A 1U rack power unit needs a case for all its parts, within 446x110x43 mm; 20,000 a year. From mid-underside: x left facing the outlets, y towards them (face at 54), z up. Through the face at x/z: eight 26x22.8 outlets, 168.5/24.5 to −83.5/24.5; 3 mm lamps 6/−16 from each; cord bushing 15.9 with 14.3 flats, 199/24.5; readout 20.2x16, −128/24.7; jacks 14x16, −168.5/30.7, and 18x13.2, −168/12.2; button 11.5, −149/24.7; lamp 3, −128/37.5; reset pin, −110.5/9. M3 board posts stand behind it at −109.5/20, −151/11, −151/36.5, −102/9, −102/34, −199/9, −184/34, and on the floor at x/y 186.5/−9, 114.5/−9, 6.5/−9, −101.5/−9, 186.5/38, 114.5/38, 6.5/38, −65.5/38, −194/−30, −194/−2, −146/−30, −146/−2; M4 earth stud 170/−44. Side brackets take M4 at y ±30, z 11.8/31.8; tray gussets M3 at x ±217, z 9/30.5. A cover shuts the top and rear: M3 from above at x/y −213.5/47, −80.5/47, 15/47, 110.5/47, 206/47, ±215.5/−33 and ±215.5/21, and an M5 bonding screw through the rear at x/z −181/12. Loads: 156 N on the cord, 67 N on an outlet, 100 N on the tray 77 out.

One folded sheet can carry all of this: 1.2 mm galvanised steel, cut and part-formed in a progressive die, with the walls raised on a brake. Powder coat follows, with the earth points masked. Every bend has a 1.2 mm inside radius.

The rear stays open above a 20 mm lip, because seven screws of the upright boards are driven from there. Two 7 mm holes in the lip let the driver reach two of the low ones; the third lies past the lip's end. A fourth, at x/z −109.5/20, is level with the lip's top edge, which unnotched would stand in the way of half the driver. A half-round notch in that edge, 7 mm wide and 3.5 mm deep, lets it through. Top flanges 12 mm deep stiffen the walls and take the cover's screws. They leave out the stretch over the control panel, so that the upright boards can be lowered in.

The end walls are folded last, and no punch reaches under the front flanges, so near the front the floor and end walls are slit apart instead of bent. Windows are 0.8 mm larger than the readout and jacks, for paint and board position. All threads are clinched in, since 1.2 mm holds too few turns. Nuts sit on the inner face, where their screws draw them into the sheet.

The part in CadQuery (millimetres):

```python
"""Chassis. Places on the outlet face are given as one faces it: first to the right, which is -x, then up."""

import math

import cadquery as cq

LENGTH, DEPTH, HEIGHT = 445, 108, 43.6
T, R = 1.2, 1.2  # sheet thickness and inside radius
BEND, RELIEF, SEAM = T + R, 0.6, 0.2
END_X, FRONT_Y, REAR_Y, WALL_TOP = LENGTH / 2, DEPTH / 2, T - DEPTH / 2, HEIGHT - T
WALL_FLAT = (BEND + RELIEF, WALL_TOP - BEND - RELIEF)  # between the corner reliefs
FLANGE, LIP, LIP_X = 12, 20, 195  # top flanges and rear lip
FRONT_FLANGES = [(-END_X, -209), (-98.5, END_X)]  # none over the control panel
END_FLANGE, NOTCH = (REAR_Y + BEND, 41), 1.5
END_BEND, SLIT = END_FLANGE[1] - NOTCH, 1.7  # under the front flanges, where no punch reaches, the end walls are slit from the floor
CLINCH = {3: (4.2, 6.3, 1.5), 4: (5.4, 7.9, 2), 5: (6.4, 8.7, 2)}  # hole, body and height of the self-clinching nuts
COVER_SCREWS = [(x, 47) for x in [-213.5] + [-80.5 + 95.5 * k for k in range(4)]]
END_SCREWS = [(s * 215.5, y) for s in (-1, 1) for y in (-33, 21)]
BOND_X = -181
BOND_Z = 12
STANDOFF_D, STUD_D, STUD_AT = 4.2, 4, (170, -44)
BRACKET_SCREWS = [(y, HEIGHT / 2 + z) for y in (-30, 30) for z in (-10, 10)]
GUSSET_X = 217
GUSSET_Z = (9, 30.5)
OUTLET_PITCH, OUTLET_V, OUTLET_CUT = 36, 24.5, (26, 22.8)
OUTLET_U = [-168.5 + OUTLET_PITCH * k for k in range(8)]
LAMP_U = [u - 6 for u in OUTLET_U]
LAMP_V = 8.5
LED_HOLE = 3.6
CORD_AT = (-199, OUTLET_V)
BUSH_HOLE = 15.9
BUSH_FLATS = 14.3
READOUT_AT, READOUT = (128, 24.7), (20.2, 16)
LOAD_LAMP_AT, RESET_AT, RESET_HOLE = (128, 37.5), (110.5, 9), 2
BUTTON_AT = (149, 24.7)
BUTTON_HOLE = 12
NETWORK_AT, NETWORK = (168.5, 30.7), (14, 16)
SERIAL_AT, SERIAL = (168, 12.2), (18, 13.2)
WINDOWS = [(at, (w + 0.8, h + 0.8)) for at, (w, h) in ((READOUT_AT, READOUT), (NETWORK_AT, NETWORK), (SERIAL_AT, SERIAL))]
RELAY_POSTS = [(-OUTLET_U[0] - OUTLET_PITCH * (k - 0.5), y) for y, gaps in ((-9, (0, 2, 5, 8)), (38, (0, 2, 5, 7))) for k in gaps]  # between the outlets, where a driver reaches them
DISPLAY_POSTS = [(109.5, 20), (151, 11), (151, 36.5)]
CONTROL_POSTS = [(102, 9), (102, 34), (199, 9), (184, 34)]
DRIVER_HOLE, DRIVER_HOLES = 7, [CONTROL_POSTS[0], *DISPLAY_POSTS[:2]]  # in the rear lip, in line with the low screws; the one at its top edge leaves a half-round notch
SUPPLY_AT = (-170, -16)
SUPPLY_POSTS = [(SUPPLY_AT[0] + x, SUPPLY_AT[1] + y) for x in (-24, 24) for y in (-14, 14)]
FRONT_HOLES = {LED_HOLE: [(u, LAMP_V) for u in LAMP_U] + [LOAD_LAMP_AT], RESET_HOLE: [RESET_AT], BUTTON_HOLE: [BUTTON_AT], STANDOFF_D: DISPLAY_POSTS + CONTROL_POSTS}
FRONT = cq.Plane(origin=(0, FRONT_Y, 0), xDir=(-1, 0, 0), normal=(0, 1, 0))


def fold(corner, legs, plane, lo, hi):
    """Sheet bent at an outer corner, with two signed legs along the plane's axes, from lo to hi across the plane."""
    (x, y), (u, v) = corner, legs
    i, j = math.copysign(1, u), math.copysign(1, v)
    outer = BEND - BEND * math.sqrt(0.5)
    inner = BEND - R * math.sqrt(0.5)
    return (
        cq.Workplane(plane)
        .workplane(offset=lo)
        .moveTo(x + u, y)
        .lineTo(x + i * BEND, y)
        .threePointArc((x + i * outer, y + j * outer), (x, y + j * BEND))
        .lineTo(x, y + v)
        .lineTo(x + i * T, y + v)
        .lineTo(x + i * T, y + j * BEND)
        .threePointArc((x + i * inner, y + j * inner), (x + i * BEND, y + j * T))
        .lineTo(x + u, y + j * T)
        .close()
        .extrude(hi - lo)
    )


def block(x, y, z):
    """A box between pairs of coordinates."""
    return (
        cq.Workplane("XY")
        .box(abs(x[1] - x[0]), abs(y[1] - y[0]), abs(z[1] - z[0]))
        .translate((sum(x) / 2, sum(y) / 2, sum(z) / 2))
    )


def holes(workplane, places, d, depth):
    """Round cutters of diameter d."""
    return workplane.pushPoints(places).circle(d / 2).extrude(depth)


low, high = WALL_FLAT

# floor, end walls and their flanges
chassis = fold((-END_X, 0), (END_X, low), "XZ", -END_BEND, -REAR_Y - SEAM).union(
    fold((END_X, 0), (-END_X, low), "XZ", -END_BEND, -REAR_Y - SEAM)
)
for s in (-1, 1):
    chassis = (
        chassis
        .union(block((s * END_X, s * (END_X - T)), (REAR_Y + SEAM, FRONT_Y - T - SEAM), (low, high)))
        .union(block((s * END_X, s * (END_X - T)), (END_BEND + NOTCH, FRONT_Y - BEND - RELIEF), (SLIT, low)))
        .union(block((0, s * (END_X - SLIT)), (END_BEND + NOTCH, FRONT_Y - BEND - RELIEF), (0, T)))
        .union(fold((s * END_X, WALL_TOP), (-s * FLANGE, high - WALL_TOP), "XZ", -END_FLANGE[1], -END_FLANGE[0]))
    )

# rear lip
chassis = (
    chassis
    .cut(block((-LIP_X - NOTCH, LIP_X + NOTCH), (REAR_Y, REAR_Y + low), (0, T)))
    .union(fold((REAR_Y, 0), (low, LIP), "YZ", -LIP_X, LIP_X))
    .cut(holes(cq.Workplane(FRONT).workplane(offset=T - DEPTH), DRIVER_HOLES, DRIVER_HOLE, T))
)

# front wall and its flanges
chassis = (
    chassis
    .union(fold((FRONT_Y, 0), (-FRONT_Y, low), "YZ", BEND - END_X, END_X - BEND))
    .union(block((-END_X, END_X), (FRONT_Y - T, FRONT_Y), (low, high)))
    .union(block((FRONT_FLANGES[0][1] + NOTCH, FRONT_FLANGES[1][0] - NOTCH), (FRONT_Y - T, FRONT_Y), (high, WALL_TOP)))
)
for span in FRONT_FLANGES:
    chassis = chassis.union(fold((FRONT_Y, WALL_TOP), (-FLANGE, high - WALL_TOP), "YZ", *span))

# cord bush, outlets, windows and round holes of the front wall
bush = holes(cq.Workplane(FRONT), [CORD_AT], BUSH_HOLE, -T).intersect(
    cq.Workplane(FRONT).pushPoints([CORD_AT]).rect(2 * BUSH_HOLE, BUSH_FLATS).extrude(-T)
)
outlets = cq.Workplane(FRONT).pushPoints([(u, OUTLET_V) for u in OUTLET_U]).rect(*OUTLET_CUT).extrude(-T)
chassis = chassis.cut(bush).cut(outlets)
for at, size in WINDOWS:
    chassis = chassis.cut(cq.Workplane(FRONT).pushPoints([at]).rect(*size).extrude(-T))
for d, places in FRONT_HOLES.items():
    chassis = chassis.cut(holes(cq.Workplane(FRONT), places, d, -T))

# standoffs and stud in the floor
chassis = chassis.cut(holes(cq.Workplane("XY"), RELAY_POSTS + SUPPLY_POSTS, STANDOFF_D, T))
chassis = chassis.cut(holes(cq.Workplane("XY"), [STUD_AT], STUD_D, T))

# cover, gusset, bracket and bonding nuts
gusset_screws = [(s * GUSSET_X, z) for s in (-1, 1) for z in GUSSET_Z]
chassis = (
    chassis
    .cut(holes(cq.Workplane("XY", origin=(0, 0, WALL_TOP)), COVER_SCREWS + END_SCREWS, CLINCH[3][0], -T))
    .cut(holes(cq.Workplane(FRONT), gusset_screws, CLINCH[3][0], -T))
    .cut(holes(cq.Workplane("YZ", origin=(-END_X, 0, 0)), BRACKET_SCREWS, CLINCH[4][0], T))
    .cut(holes(cq.Workplane("YZ", origin=(END_X, 0, 0)), BRACKET_SCREWS, CLINCH[4][0], -T))
    .cut(holes(cq.Workplane("XZ", origin=(0, REAR_Y, 0)), [(BOND_X, BOND_Z)], CLINCH[5][0], -T))
)

result = chassis
```
